Two of these form the sides of a wall-climbing paint crawler and carry everything else. The wall is z = 0, mid-wheelbase is y = 0; sizes in mm.

- Wheel drives: 68 spigots at y ±129, z 125. Each has four M6 on an 86 circle, the first at 12° (y +129) or 65° (y −129) from z toward −y.
- Cross pieces at y −200, 16 and 200: M8 at z 70 and 132, a 6 mm dowel at z 101.
- Bumper tubes, 22.2 outside, at (±275, 128) and (±320.4, 38.9). A cap holds each from outside with two M4, 17.5 either side along the line through both tubes.
- Boom: pressed 12 mm bushes at (125, 262) and (268, 218), which run in the boom's slots along z. A fall pulls the boom toward +y with 3 kN per plate, at z 178 when it is set lowest.
- Filter bracket: M5 at (−250, 143) and (−228, 144.5).

A wheel presses with up to 1.7 kN. Outdoor use; save weight. We need 24 a year.

Nearly every interface lies in one plane, so this is a flat plate: 7.94 mm aluminium 6061-T6, laser-cut, then bored, drilled and reamed. At 24 a year that needs a drilling jig and no other tool.

A fall pulls below both bushes, and the slots bear on them only along y. With friction left out, the lower bush takes 3,000 × (262 − 178) / (262 − 218) = 5,730 N and the upper one 2,730 N the other way. The lower one presses on 12 × 7.94 mm of plate, so 5,730 / 95 = 60 MPa, far below the 275 MPa or so at which 6061-T6 yields. Thickness is set more by the edges: the caps' M4 threads run into them and keep about 2 mm of metal on each side.

To save weight the plate is opened into three- and four-sided windows with bars about 10 mm wide and 4 mm corner radii. Metal stays round the drive bores, and a tower rises to z 280 for the boom.

The plate's edge runs through the middle of each bumper tube. Half the tube lies in the plate and the cap closes over the rest, so the bumpers need no welding and can come off.

The M8 holes are 9 mm, with play. The reamed 6.02 mm dowel holes set the position.

The part in CadQuery (millimetres):

```python
"""Side plate, drawn flat: x is the brief's y, y is the brief's z, and the thickness runs up from z = 0."""

from math import cos, radians, sin
import cadquery as cq

PLATE_8 = 7.94
TUBE_D = 22.225
TUBE_BEND = 50
CLEAR = {3: 3.4, 4: 4.5, 5: 5.5, 6: 6.6, 8: 9, 10: 10.5}


def polar(radius, *angles):
    return [(radius * cos(radians(a)), radius * sin(radians(a))) for a in angles]


def flipped(points):
    return [(-x, y) for x, y in reversed(points)]


WHEEL_R = 125
AXLE_Y = 129
SPIGOT_R = 34
FLANGE_BOLT_R = 43
DIAGONALS = (45, 135, 225, 315)
REAR_LEAN = 20
FRONT_LEAN = 57
PACK_Y = 16
CROSS_Y = (-200, 200)
FRAME_Y = (CROSS_Y[0], PACK_Y, CROSS_Y[1])  # the magnet bridge stands between the cross members
CROSS_BOLT_Z, CROSS_DOWEL_Z = (70, 132), 101
BUMPER_TOP = (-275, 128)
BUMPER_LEAN = 27
CAP_HALF = 24
CAP_BOLT = 17.5


def on_bumper(down, out=0):
    """(y, z) on the rear bumper's leaning plane, from its upper tube."""
    a = radians(BUMPER_LEAN)
    return BUMPER_TOP[0] - down * sin(a) - out * cos(a), BUMPER_TOP[1] - down * cos(a) + out * sin(a)


SADDLES = [on_bumper(0), on_bumper(2 * TUBE_BEND)]
SIDE_END = [(-225, 152), on_bumper(-CAP_HALF), on_bumper(2 * TUBE_BEND + CAP_HALF), on_bumper(2 * TUBE_BEND + CAP_HALF, -18), (-225, 48)]
SIDE_TOWER = [(288, 230), (145, 280), (105, 280), (85, 185)]
SIDE_OUTLINE = SIDE_END + flipped(SIDE_END[1:]) + SIDE_TOWER + [(30, 152), (-30, 152), (-85, 185), (-175, 185)]
SIDE_TRUSS = [[(-252, 140), (-214, 144), (-214, 96), (-272, 96)], [(-282, 96), (-222, 96), (-298, 40)], [(-298, 28), (-214, 92), (-214, 60)]]
SIDE_WINDOWS = SIDE_TRUSS + [flipped(w) for w in SIDE_TRUSS] + [[(98, 184), (176, 184), (118, 246)], [(176, 184), (250, 212), (140, 252)]]
for side, post in ((-1, PACK_Y - 14), (1, PACK_Y + 14)):
    SIDE_WINDOWS += [[(side * 72, 160), (post, 140), (post, 54), (side * 72, 100)], [(side * 72, 100), (post, 54), (side * 128, 54)]]
GEARBOX_BOLTS = [
    (y - v, WHEEL_R + u)
    for y, lean in ((AXLE_Y, FRONT_LEAN), (-AXLE_Y, REAR_LEAN))
    for u, v in polar(FLANGE_BOLT_R, *(a + lean for a in DIAGONALS))
]
BRACKET_BOLTS = [(-250, 143), (-228, 144.5)]
GAP_CLAMPS = [(125, 262), (268, 218)]
SLIDE_D = 12


def anticlockwise(points):
    area = sum(p[0] * q[1] - p[1] * q[0] for p, q in zip(points, points[1:] + points[:1]))
    return points if area > 0 else points[::-1]


def outline(points, radius):
    """Sketch of a polygon with rounded corners."""
    points = anticlockwise(points)
    return cq.Sketch().polygon([*points, points[0]]).vertices().fillet(radius)


def inset(points, by):
    """The polygon whose sides lie further in."""
    points, moved = [cq.Vector(*p) for p in anticlockwise(points)], []
    for before, p, after in zip(points[-1:] + points, points, points[1:] + points[:1]):
        n, m = (cq.Vector(-d.y, d.x).normalized() for d in (p - before, after - p))
        moved.append((p + (n + m) * (by / (1 + n.dot(m)))).toTuple()[:2])
    return moved


def saddle_faces():
    """The side plate's edge at each bumper saddle."""
    a = radians(BUMPER_LEAN)
    return [
        cq.Plane(origin=(-end * y, z, PLATE_8 / 2), xDir=(end * sin(a), -cos(a), 0), normal=(end * cos(a), sin(a), 0))
        for end in (-1, 1)
        for y, z in SADDLES
    ]


plate = (
    cq.Workplane("XY")
    .placeSketch(outline(SIDE_OUTLINE, 3))
    .extrude(PLATE_8)
)
for window in SIDE_WINDOWS:
    plate = plate.cut(cq.Workplane("XY").placeSketch(outline(inset(window, 5), 4)).extrude(PLATE_8))

for points, d in (
    (SADDLES + flipped(SADDLES), TUBE_D),
    ([(-AXLE_Y, WHEEL_R), (AXLE_Y, WHEEL_R)], 2 * SPIGOT_R),
    (GEARBOX_BOLTS, CLEAR[6]),
    ([(y, z) for y in FRAME_Y for z in CROSS_BOLT_Z], CLEAR[8]),
    ([(y, CROSS_DOWEL_Z) for y in FRAME_Y], 6.02),
    (GAP_CLAMPS, SLIDE_D),
    (BRACKET_BOLTS, 5),
):
    plate = plate.cut(cq.Workplane("XY").pushPoints(points).circle(d / 2).extrude(PLATE_8))

for face in saddle_faces():
    plate = plate.cut(cq.Workplane(face).pushPoints([(-CAP_BOLT, 0), (CAP_BOLT, 0)]).circle(4 / 2).extrude(-12))

result = plate
```
